A sensor chip on the end of a fixed axle reads the angle of a small magnet that turns with the wheel's cover. This part holds that magnet on the axis, at the right distance.

Distances are from the cover's inner floor, toward the sensor.

- The cover has a blind hole on the axis, 9.0 mm across and 1.0 mm deep.
- A steel shield lies on the floor, 0.5 mm thick, with a 9.2 mm hole.
- Magnet: 6 mm across, 2.5 mm thick, magnetised across its diameter. Its face belongs 2.5 mm from the floor.
- Screw heads on the sensor's board reach to 3.2 mm from the floor, and the wheel has 0.1 mm of end play.
- The part must not draw the magnet's field aside.
- There is no load but the magnet's own weight.
- 20,000 a year.

A steel holder would lead the field from one side of the magnet to the other, past the sensor. Brass doesn't, and C360 turns quickly from bar.

The bush is 3.5 mm high. One millimetre sits in the cover's hole and 2.5 mm stands out, so a magnet flush with its end is where the sensor wants it. The screw heads stay 0.7 mm away, or 0.6 at the end of the wheel's play.

Outside it measures 8.95 mm and the pocket 6.05 mm; each fit leaves 0.05 mm on the diameter for glue. Both are cut in one chucking, so the magnet runs true to the cover's hole. The wall is 1.45 mm thick, which also keeps the steel shield's edge off the magnet. A 1 mm floor closes the pocket and sets the magnet's depth. The outer edges have 0.3 mm chamfers.

The part in OpenSCAD (millimetres):

```openscad
// Magnet bush. z = 0 is the bottom of the cover's hole, 1 mm behind its inner floor; z points to the sensor.

$fn = 96;

GLUE_LINE = 0.05;
BUSH_D = 9;
BUSH_H = 3.5;
BUSH_CHAMFER = 0.3;
TARGET_D = 6;
TARGET_H = 2.5;
eps = 0.01;

module chamfered_cylinder(d, h, c) {
    hull() {
        cylinder(d = d - 2 * c, h = h);
        translate([0, 0, c])
            cylinder(d = d, h = h - 2 * c);
    }
}

difference() {
    chamfered_cylinder(BUSH_D - GLUE_LINE, BUSH_H, BUSH_CHAMFER);
    translate([0, 0, BUSH_H - TARGET_H])
        cylinder(d = TARGET_D + GLUE_LINE, h = TARGET_H + eps);
}
```
